Design the stiffener inside a soft finger extension: 100 a year, to measure. Datum x = 0 on the extension's axis, where its rubber body starts; x toward the tip, z toward the nail.

- Body: 20 mm across, domed end at x = 110, cast on. Its mould closes on a ring 17.8 across and 1.2 long behind x = 0. A 3 mm peg enters 3 deep from below at x = -4.5, a 1.6 mm pin the front end.
- Foam tube, 4 mm wall: x = 6 to 79.
- Fingertip: oval, 15 x 12.6, centred at z = -1.3, from x = -27 to -8.5, in 0.8 mm of rubber. Its sides need free rubber. This socket also covers the stiffener's outside, 0.6 mm thick and 21 mm across at the front; its mandrel shuts the air hole with a 3.8 mm shoulder.
- Two 2.5 mm dowels enter 10 mm from x = -27, at y = ±8, z = 6.4. They carry 31 N upward, 17.5 mm behind.
- M3 insert: 4 mm hole, 5 long, at x = -4.5, 35 degrees off the nail side toward the little finger (-y), top 9.1 from the axis. Air must reach it from the fingertip. A knob screws into it, with a 4.5 mm neck that seats on the insert.

Load: 8.5 N at x = 100; it must spring back.

One piece has to be a spring in front and a finger cup behind, so I print it in PA12 powder, lying flat with the layers along the rod, and drill the small holes.

The rod tapers from 8 mm at the root to 6.2 and then 4.2, ending at x = 100. At x = 20 the load gives 8.5 x 80 / 39.6 = 17 MPa; I allow 20. A 4.5 mm fillet eases the root.

A 10 mm collar at the foam's front end keeps it in place and locks the rubber lengthways. A 3 mm thick fin near the tip stops the rubber turning.

Behind the 19.8 mm thimble, a hood covers the nail to x = -27 and a scoop, 1.2 mm thick at its sides and 1.5 in the middle, supports the pad to x = -18. They form no ring, so the sides stay free. The hood's shoulders leave 1.4 mm round the dowel holes, where the bearing pressure peaks near 9 MPa.

A 2.2 mm duct leads air to the insert.

The model, in OpenSCAD:

```openscad
// Ring core.

$fn = 96;
eps = 0.01;

FINGER_R = 10;
FINGER_LENGTH = 110;
ROD_SHORT = 10;  // it ends this far short of the tip
ROD_TIP_D = 4.2;
ROD_WAIST = 0.6;  // its two tapers meet at this share of its length
FOAM_SHORT = 31;
COLLAR_D = 10;
COLLAR_THICK = 3;
COLLAR_SQUEEZE = 0.2;
FIN_LENGTH = 9;
FIN_THICK = 3;
FIN_COVER = 3;
ROOT_FILLET = 4.5;
COLLAR_FILLET = 1.5;
PILOT_D = 1.6;
PILOT_DEPTH = 3;

// Beam
root = 8;
waist = 6.2;
step = 0.5;
rise = 0.5;
drop = 1.3;
dowel = 2.5;
dowel_depth = 10;
dowel_y = 8;
dowel_z = 6.4;

// Digit
tip = 15;
depth = 12.6;
pivot = 31;

// Through the scoop from inside out: rubber, nylon at its thinnest, rubber
LINER = 0.8;
SCOOP_THICK = 1.2;
COVER = 0.6;
RIM_AHEAD = 4;
SEAT_BACK = 8.5;
SEAT_CORNER = 5;
// The body's mould closes on the thimble here, this much under the body's radius
LAND_UNDER = 1.1;
LAND_LENGTH = 1.2;
LAND_CHAMFER = 1;
HOOD_LOW = 3;  // its edges start this high above the finger's axis
// The hood flares from just inside the thimble to just beyond its shoulders
FLARE_START = 4;
FLARE_PAST = 0.4;
// Between hood and scoop
OPENING_FRONT = 9.5;
OPENING_CORNER = 4;
// The scoop's end stands this much above the bore's bottom, its root this much below the finger's axis
SCOOP_END = 18;
SCOOP_CORNER = 2;
SCOOP_LIP = 1;
SCOOP_ROOT = 3;
// A seat under the thimble for the mould's peg
PEG_D = 3;
PEG_DEPTH = 3;
DUCT_D = 2.2;
DUCT_LAND_D = 3.8;
VENT_D = 1.5;
KNOB_BACK = 4.5;
KNOB_ANGLE = 35;
NECK_HOLE = 4.7;
// The size of the insert's hole, which its knurl melts into
INSERT_D = 4;
INSERT_LENGTH = 5;
INSERT_SUNK = 0.8;
BOSS_HEIGHT = 2;
FLOOR = LINER - SEAT_BACK;  // of the core's cup
DUCT_LENGTH = DUCT_D / 2 - KNOB_BACK - FLOOR;
// For the epoxy, across and at each end
DOWEL_PLAY = 0.1;
DOWEL_ROOM = 0.3;
DOWEL_WALL = 1.4;
LEAD_IN = 0.3;

land_radius = FINGER_R - LAND_UNDER;
thimble_radius = FINGER_R + step - COVER;
insert_top = thimble_radius - INSERT_SUNK;
rim = RIM_AHEAD - pivot;
rod_end = FINGER_LENGTH - ROD_SHORT;
nose = rod_end - ROD_TIP_D / 2;
rod_waist = ROD_WAIST * nose;
collar = FINGER_LENGTH - FOAM_SHORT + COLLAR_THICK / 2 - COLLAR_SQUEEZE;

// Of the hood's shoulders, about the dowels
shoulder_radius = (dowel + DOWEL_PLAY) / 2 + DOWEL_WALL;

// The arch of the hood's back, from shoulder to shoulder: its radius, and the height of its centre above the extension's axis
crown_top = thimble_radius + rise;
crown_rise = crown_top - shoulder_radius - dowel_z;
crown_radius = (pow(dowel_y, 2) + pow(crown_rise, 2)) / (2 * crown_rise) + shoulder_radius;
crown_centre = crown_top - crown_radius;

// The height of the hood's lower edges at the rim
hood_edge = dowel_z - shoulder_radius;


function unit(v) = v / norm(v);

// The arc that rounds the corner "at" on the way from "before" to "after"
function corner(before, at, after, radius) =
    let (
        u = unit(before - at),
        v = unit(after - at),
        half = acos(u * v) / 2,
        centre = at + unit(u + v) * radius / sin(half),
        first = at + u * radius / tan(half) - centre,
        start = atan2(first.y, first.x),
        turn = sign(cross(v, u)) * (180 - 2 * half),
        steps = ceil(abs(turn) / 360 * $fn)
    )
    [for (i = [0:steps]) centre + radius * [cos(start + turn * i / steps), sin(start + turn * i / steps)]];

// The rod's radius ahead of its waist
function rod_radius(x) = ROD_TIP_D / 2 + (waist - ROD_TIP_D) / 2 * (nose - x) / (nose - rod_waist);


// Turns a profile of [x, radius] points about the X axis
module revolve_x(points) {
    rotate([0, 90, 0])
        rotate_extrude()
            polygon([for (p = points) [p.y, p.x]]);
}

// The fingertip's shape from start to its blunt end, grown all round by more
module oval(more, start = rim) {
    radius = depth / 2 + more;
    end = more - SEAT_BACK;
    hull()
        for (side = [-1, 1])
            translate([0, side * (tip - depth) / 2, -drop])
                revolve_x([
                    [start, 0],
                    [start, radius],
                    each corner([start, radius], [end, radius], [end, 0], SEAT_CORNER + more),
                    [end, 0]
                ]);
}

// A bar with the section of the hood's back and shoulders, down to low
module arch(low, rear, front) {
    flank = dowel_y + shoulder_radius;
    spread = atan2(dowel_y, dowel_z - crown_centre);
    translate([rear, 0, 0])
        rotate([90, 0, 90])
            linear_extrude(front - rear)
                hull() {
                    translate([-flank, low])
                        square([2 * flank, dowel_z - low]);
                    for (side = [-1, 1])
                        translate([side * dowel_y, dowel_z])
                            circle(shoulder_radius);
                    polygon([for (i = [-12:12])
                        [crown_radius * sin(spread * i / 12), crown_centre + crown_radius * cos(spread * i / 12)]]);
                }
}

// Hood, which flares from the thimble to its shoulders
module hood() {
    shoulders = norm([dowel_y, dowel_z]) + shoulder_radius + FLARE_PAST;
    intersection() {
        revolve_x([
            [rim, 0],
            [-FLARE_START, 0],
            [-FLARE_START, thimble_radius - FLARE_PAST],
            [rim + dowel_depth - 2, shoulders],
            [rim, shoulders]
        ]);
        arch(-drop, rim, -FLARE_START);
    }
}

// The opening between hood and scoop: the sides and the rear of the pad are open
module opening() {
    lip = SCOOP_LIP - drop - depth / 2;
    brow = [-OPENING_FRONT, HOOD_LOW - drop];
    chin = [-OPENING_FRONT, -drop - SCOOP_ROOT];
    heel = [-SCOOP_END, lip];
    below = [-SCOOP_END, -2 * thimble_radius];
    edge = [rim + 2, hood_edge];
    rotate([90, 0, 0])
        linear_extrude(4 * thimble_radius, center = true)
            polygon([
                [rim - 2, hood_edge],
                [rim - 2, -2 * thimble_radius],
                below,
                each corner(below, heel, chin, SCOOP_CORNER),
                each corner(heel, chin, brow, SCOOP_ROOT),
                each corner(chin, brow, edge, OPENING_CORNER),
                edge
            ]);
}

// Thimble and rod, with a wide root and a collar ahead of the sleeve
module thimble_and_rod() {
    rear = collar - COLLAR_THICK / 2;
    front = collar + COLLAR_THICK / 2;
    revolve_x([
        [rim, 0],
        [rim, thimble_radius],
        // The land on which the body's mould closes
        [-LAND_LENGTH - LAND_CHAMFER, thimble_radius],
        [-LAND_LENGTH, land_radius],
        [0, land_radius],
        each corner([0, land_radius], [0, root / 2], [rod_waist, waist / 2], ROOT_FILLET),
        [rod_waist, waist / 2],
        each corner([rod_waist, waist / 2], [rear, rod_radius(rear)], [rear, COLLAR_D / 2], COLLAR_FILLET),
        [rear, COLLAR_D / 2],
        [front, COLLAR_D / 2],
        each corner([front, COLLAR_D / 2], [front, rod_radius(front)], [nose, ROD_TIP_D / 2], COLLAR_FILLET),
        for (a = [90:-3.75:0]) [nose + ROD_TIP_D / 2 * cos(a), ROD_TIP_D / 2 * sin(a)]
    ]);
}

// Fin, buried on the nail's side, which keeps the rubber from turning on the rod
module fin() {
    translate([nose - FIN_LENGTH / 2 - 1, 0, 0])
        hull()
            for (side = [-1, 1])
                translate([side * (FIN_LENGTH - FIN_THICK) / 2, 0, 0])
                    cylinder(h = FINGER_R - FIN_COVER, d = FIN_THICK);
}

// A rod, tapered so that the pinch strains it evenly, on a thimble with a hood over the nail and a scoop under the end of the pad
module frame() {
    difference() {
        union() {
            hood();
            oval(LINER + SCOOP_THICK);
            thimble_and_rod();
            fin();
        }
        opening();
        oval(LINER, rim - eps);
        // A flat round the air duct's mouth, for the mandrel's shoulder
        translate([FLOOR, 0, 0])
            rotate([0, -90, 0])
                cylinder(h = SEAT_CORNER, d = DUCT_LAND_D);
        // Seat of the body mould's peg; the socket's rubber then keys into it
        translate([-KNOB_BACK, 0, -thimble_radius])
            cylinder(h = 2 * PEG_DEPTH, d = PEG_D, center = true);
    }
}

// The room for the knob's neck, the insert, its melt and the screw's tip, and the vent below them
module knob_seat() {
    translate([-KNOB_BACK, 0, 0])
        rotate([KNOB_ANGLE, 0, 0]) {
            translate([0, 0, insert_top])
                cylinder(h = INSERT_SUNK + BOSS_HEIGHT, d = NECK_HOLE);
            translate([0, 0, insert_top - INSERT_LENGTH - 1])
                cylinder(h = INSERT_LENGTH + 1 + eps, d = INSERT_D);
            cylinder(h = insert_top - INSERT_LENGTH, d = VENT_D);
        }
}

// The air's way from the socket's floor to the knob's vent
module duct() {
    translate([FLOOR - eps, 0, 0])
        rotate([0, 90, 0])
            cylinder(h = DUCT_LENGTH + eps, d = DUCT_D);
}

// From z = 0 upward, for that much of a dowel, with its lead-in
module dowel_hole(depth) {
    radius = (dowel + DOWEL_PLAY) / 2;
    floor_z = depth + DOWEL_ROOM;
    rotate_extrude()
        polygon([
            [0, -eps],
            [radius + LEAD_IN + eps, -eps],
            [radius, LEAD_IN],
            [radius, floor_z],
            [0, floor_z]
        ]);
}


difference() {
    frame();
    knob_seat();
    duct();
    for (side = [-1, 1])
        translate([rim, side * dowel_y, dowel_z])
            rotate([0, 90, 0])
                dowel_hole(dowel_depth);
    translate([rod_end - PILOT_DEPTH, 0, 0])
        rotate([0, 90, 0])
            cylinder(h = PILOT_DEPTH + eps, d = PILOT_D);
}
```
